- Holds the motor and the fixed bearings of a ball screw in line.
- Datum: the screw's axis at its shoulder; the motor lies behind.
- Seat: a flat face 30 mm below the axis, with M5 threads 16 and 36 mm behind the datum, ±22.5 aside. One of the two places is a channel 60 mm wide.
- Opposite the seat, a moving saddle passes over the block in both places, 30 mm from the axis.
- Bearings: a pair, 28 mm outside and 16 long together, from the datum back. A plate with four M3 screws at ±16 and ±11.5 clamps them. A lock nut right behind them, 20 mm in diameter and 7 long, holds their inner rings on the screw.
- The screw ends 36 mm behind the datum. A coupling, 25 mm in diameter and 25 long, joins it to the motor.
- Motor: 56.4 mm square, pilot 38.1, M5 screws at 47.14 pitch, shaft 21 mm long.
- Thrust: 700 N running, 2,150 N stalled, both ways.
- Two per machine, 240 a year.

One block keeps bearing seat and motor pilot on the same axis without adjustment. It is milled from 6061-T6 in three set-ups, then tumbled and anodised.

Length comes from the shafts: 36 mm of screw, 1 mm of gap and 21 mm of motor shaft put the flange at 58 mm. The block is 58 mm wide, 1 mm clear each side in the channel.

The bearing bore is 15.7 mm deep, so the outer rings stand 0.3 mm out and the plate really clamps them. Backward thrust meets a shoulder of 163 mm²: 13 MPa when stalled. Forward thrust pulls the four M3 screws with 540 N each, 107 MPa.

A pocket 31 mm wide, open at the top, gives the coupling 3 mm each side and lets a key reach its clamp screws. Four M5 screws pass down through the block, with heads sunk 18 mm.

The model, in build123d:

```python
"""Motor bracket."""

from build123d import *

AXIS_H, BRACKET_L, BRACKET_W, BRACKET_TOP, MOTOR_WALL, BEARING_WALL = 30, 58, 58, 28, 8, 20
BRACKET_SCREWS = [(x, y) for x in (-16, -36) for y in (-22.5, 22.5)]
BRACKET_SINK = 18
POCKET = 15.5
MOTOR_PITCH = 47.14
MOTOR_PILOT = 38.1
BEARING_W = 8
COUPLING = (25, 25)
CAP_SCREWS = [(y, z) for y in (-16, 16) for z in (-11.5, 11.5)]
CAP_GAP = 0.3  # the outer rings stand this far out of their bracket, so that the cap clamps them
SCREW_16 = dict(d=16, lead=5, journal=12, end=10, bearing=28, body=28, flange=48, flats=40, circle=38, length=42, screw=5)
THREADS = {3: (0.5, 3.4, 6), 4: (0.7, 4.5, 7.5), 5: (0.8, 5.5, 9.5), 6: (1, 6.6, 11), 8: (1.25, 9, 14)}
LEAD_IN = 0.5
DOWN = (Align.CENTER, Align.CENTER, Align.MAX)
WAYS = {"+x": (1, 0, 0), "-x": (-1, 0, 0), "+y": (0, 1, 0), "-y": (0, -1, 0), "+z": (0, 0, 1), "-z": (0, 0, -1)}
CUT = Mode.SUBTRACT


def pm(half, middle=0):
    return (middle - half, middle + half)


def grid(us, vs):
    return [(u, v) for u in us for v in vs]


def spots(way, level, points):
    """Places on the face that looks along way, at that level; each point gives the other two of x, y, z."""
    k = "xyz".index(way[1])
    return [Location(Plane((*p[:k], level, *p[k:]), z_dir=WAYS[way])) for p in points]


def block(xs, ys, zs, mode=Mode.ADD):
    with Locations(tuple(sum(span) / 2 for span in (xs, ys, zs))):
        Box(*(abs(span[1] - span[0]) for span in (xs, ys, zs)), mode=mode)


def drill(places, d, depth):
    with Locations(*places):
        Cylinder(d / 2, depth, align=DOWN, mode=CUT)


def seat(places, d, depth):
    """A bore that fits, with its lead-in."""
    drill(places, d, depth)
    with Locations(*places):
        Cone(d / 2 - LEAD_IN, d / 2 + LEAD_IN, 2 * LEAD_IN, align=DOWN, mode=CUT)


def clear(places, m, depth, sink=0):
    """Clearance holes for screws, counterbored by sink."""
    drill(places, THREADS[m][1], depth)
    if sink:
        drill(places, THREADS[m][2], sink)


def tap(places, m, depth):
    """Blind threads; the core hole runs three pitches deeper."""
    drill(places, m, depth)
    drill(places, m - THREADS[m][0], depth + 3 * THREADS[m][0])


def run(section, axis, span, mode=Mode.ADD):
    """A section drawn on the other two of x, y, z, extruded over a span of the axis."""
    plane = {"x": Plane.YZ.offset(span[0]), "y": Plane.XZ.offset(-span[0]), "z": Plane.XY.offset(span[0])}[axis]
    extrude(plane * section, amount=span[1] - span[0], dir=WAYS["+" + axis], mode=mode)


def rounded(us, vs, r):
    with BuildSketch() as shape:
        with Locations((sum(us) / 2, sum(vs) / 2)):
            RectangleRounded(us[1] - us[0], vs[1] - vs[0], r)
    return shape.sketch


MOTOR_HOLES = grid(pm(MOTOR_PITCH / 2), pm(MOTOR_PITCH / 2))


def coupling_pocket(half):
    return rounded((MOTOR_WALL - BRACKET_L, -BEARING_WALL), pm(half), 5.5)


def bracket_bores(size, pocket):
    """Bearing seat, motor pilot, the cap's screws, and the coupling's pocket, open at the top."""
    seat(spots("+x", -CAP_GAP, [(0, 0)]), size["bearing"], 2 * BEARING_W - CAP_GAP)
    drill(spots("+x", 0, [(0, 0)]), size["bearing"] - 4, BEARING_WALL + 1)
    seat(spots("-x", -BRACKET_L, [(0, 0)]), MOTOR_PILOT + 0.1, 2.5)
    drill(spots("-x", -BRACKET_L, [(0, 0)]), COUPLING[0] + 2, MOTOR_WALL + 6)
    run(coupling_pocket(pocket), "z", (-pocket, BRACKET_TOP), CUT)
    tap(spots("+x", -CAP_GAP, CAP_SCREWS), 3, 6.5)


with BuildPart() as bracket:
    block((-BRACKET_L, -CAP_GAP), pm(BRACKET_W / 2), (-AXIS_H, BRACKET_TOP))
    bracket_bores(SCREW_16, POCKET)
    tap(spots("-x", -BRACKET_L, MOTOR_HOLES), 5, 9)
    clear(spots("+z", BRACKET_TOP, BRACKET_SCREWS), 5, AXIS_H + BRACKET_TOP, BRACKET_SINK)

result = bracket.part
```
